A vacuum gripper for steel sheets hangs its cups on a flat welded frame, 2,960 by 740 mm outside, made of three long steel members 80 mm high and 40 mm wide; this part joins their tips at one end. The outer members' centrelines lie 350 mm to either side of the middle one, their ends are cut at 45° for the corner joints, and the middle member butts against this part's inner face at half its length. Each cup carries about 93 N of sheet, and the frame must also stand a knock against a stack and stay light, since it swings with the arm; 600 are needed a year.

The lifting load is small. Even 200 N from the middle member's tip, on a span of 700 mm, makes only 35 N m. A rectangular tube of 80 by 40 by 2.5 mm has a modulus of 11,300 mm³ with its rounded corners, so that is 3 MPa. What counts is stiffness in twist and resistance to knocks, and a closed tube gives both at little weight, where a flat bar would twist. The 2.5 mm wall is thick enough to weld without burning through.

The tube stands on edge, 80 mm high, so its top and bottom lie flush with the long members. It measures 700 mm along its centreline and 740 mm on the outer face, with both ends sawn at 45°. The mitres close the tubes at the corners without end caps, so no grit or oil collects inside, and they give a long weld seam. S235 suits both saw and weld. There are no holes, and paint follows once the frame is welded.

The part in FreeCAD (millimetres):

```python
"""End beam."""

import FreeCAD as App
import Part
from FreeCAD import Vector

FRAME_W = 740
BEAM_W = 40
BEAM_H = 80
BEAM_WALL = 2.5
BEAM_R = 5


def rounded_bar(length, w, h, r):
    """A bar along x, centred on the origin, with its long edges rounded."""
    bar = Part.makeBox(length, w, h, Vector(-length / 2, -w / 2, -h / 2))
    return bar.makeFillet(r, [e for e in bar.Edges if abs(e.Length - length) < 1e-6])


def beam(length):
    """A rectangular tube along x; length is measured on its axis, and mitres leave the +y side longer."""
    lean = BEAM_W
    outer = rounded_bar(2 * length, BEAM_W, BEAM_H, BEAM_R)
    inner = rounded_bar(2 * length, BEAM_W - 2 * BEAM_WALL, BEAM_H - 2 * BEAM_WALL, BEAM_R - BEAM_WALL)
    corners = [
        Vector(lean - length / 2, -BEAM_W, -BEAM_H),
        Vector(length / 2 - lean, -BEAM_W, -BEAM_H),
        Vector(length / 2 + lean, BEAM_W, -BEAM_H),
        Vector(-length / 2 - lean, BEAM_W, -BEAM_H),
    ]
    mitres = Part.Face(Part.makePolygon(corners + corners[:1])).extrude(Vector(0, 0, 2 * BEAM_H))
    return outer.cut(inner).common(mitres)


result = beam(FRAME_W - BEAM_W)
Part.show(result)
```
